Design the insulation for one side of a stator coil; a motor has 24 such sides, and we make 50,000 motors a year for a 200 V class drive.

Take the motor's axis as datum, x along the tooth. The tooth is 4.4 mm wide. Its flank runs from x = 17 to the slot floor at x = 25, with corner radii of 0.5. At 17 the shoe flares out at 45 degrees. The slot's middle plane, beyond which lies the next coil, perhaps of another phase, is at 15 degrees to the tooth. The stack is 28 mm long, and moulded caps at both ends leave 1.3 mm of height under their cheeks.

The coil is wound straight onto the tooth, so the slot must be open until then. Potting resin follows. Copper must be kept from iron and from the next phase.

One piece of film can do both jobs if it closes after winding. I form 0.25 mm PET hot over a rib and trim it with a flap standing open; the winder folds the flap over the finished coil.

The section starts with a 1.6 mm lip on the shoe's slope, follows the flank, crosses the slot floor and returns along the middle plane to x = 16.5. The next coil has its own flap, so two films, 0.5 mm together, part the phases. Each flap stays 0.02 mm short of the middle plane, so neighbouring teeth can close.

The film is 30.6 mm long: the stack and 1.3 at each end, which fills the height under the cheeks. From wire to iron round the film's end is then 1.3 + 0.25 = 1.55 mm, and resin fills that path. Bends of 0.5 radius let the film lie in the corners.

CAD program (CadQuery, mm):

```python
"""Slot liner. Film round one side of a coil: it lines shoe, flank and floor, and its flap closes over the turns and parts them from the next phase."""

from math import atan2, cos, degrees, radians, sin, tan
import cadquery as cq

STATOR_L = 25
SLOTS, SHEET_T, END_SHEETS = 12, 0.5, 3
STACK_L = STATOR_L + 2 * END_SHEETS * SHEET_T
TOOTH_W = 4.4
SHOE_W = 6.8
SHOE_TIP_X = 15.8
SHOE_X = 17
SLOT_X = 25
SLOT_CORNER = 0.5
LINER_T, LINER_OVER, LINER_LIP, FLAP_X, FLAP_PLAY = 0.25, 1.3, 1.6, 16.5, 0.02


def polar(r, angle):
    return r * cos(radians(angle)), r * sin(radians(angle))


def lean(height, angle):
    return height * tan(radians(angle))


HALF_SLOT = 180 / SLOTS
SHOE_SLOPE = degrees(atan2((SHOE_W - TOOTH_W) / 2, SHOE_X - SHOE_TIP_X))


def liner_corners():
    """The liner's back, from the lip on the shoe along flank and floor to the flap's end; the flank lies in y = 0."""
    lip = polar(LINER_LIP, 180 - SHOE_SLOPE)
    floor, flap = ((x, lean(x, HALF_SLOT) - FLAP_PLAY - TOOTH_W / 2) for x in (SLOT_X, FLAP_X))
    return [(SHOE_X + lip[0], lip[1]), (SHOE_X, 0), (SLOT_X, 0), floor, flap]


def offset_left(points, t):
    """The corners of an open polyline moved to its left by t, with square ends."""
    points = [cq.Vector(*p) for p in points]
    normals = [cq.Vector(a.y - b.y, b.x - a.x).normalized() for a, b in zip(points, points[1:])]
    sides = zip(points, normals[:1] + normals, normals + normals[-1:])
    return [(p + (m + n) * (t / (1 + m.dot(n)))).toTuple()[:2] for p, m, n in sides]


def edges_at(points):
    """A filter for the upright edges that stand on the given points."""
    return lambda e: any((e.Center() - cq.Vector(*p)).Length < 1e-4 for p in points)


corners = liner_corners()
inner = offset_left(corners, LINER_T)

liner = (
    cq.Workplane("XY")
    .polyline(corners + inner[::-1])
    .close()
    .extrude(STACK_L / 2 + LINER_OVER, both=True)
)
liner = liner.edges("|Z").filter(edges_at(inner[1:-1])).fillet(SLOT_CORNER - LINER_T)
liner = liner.edges("|Z").filter(edges_at(corners[1:-1])).fillet(SLOT_CORNER)

result = liner
```
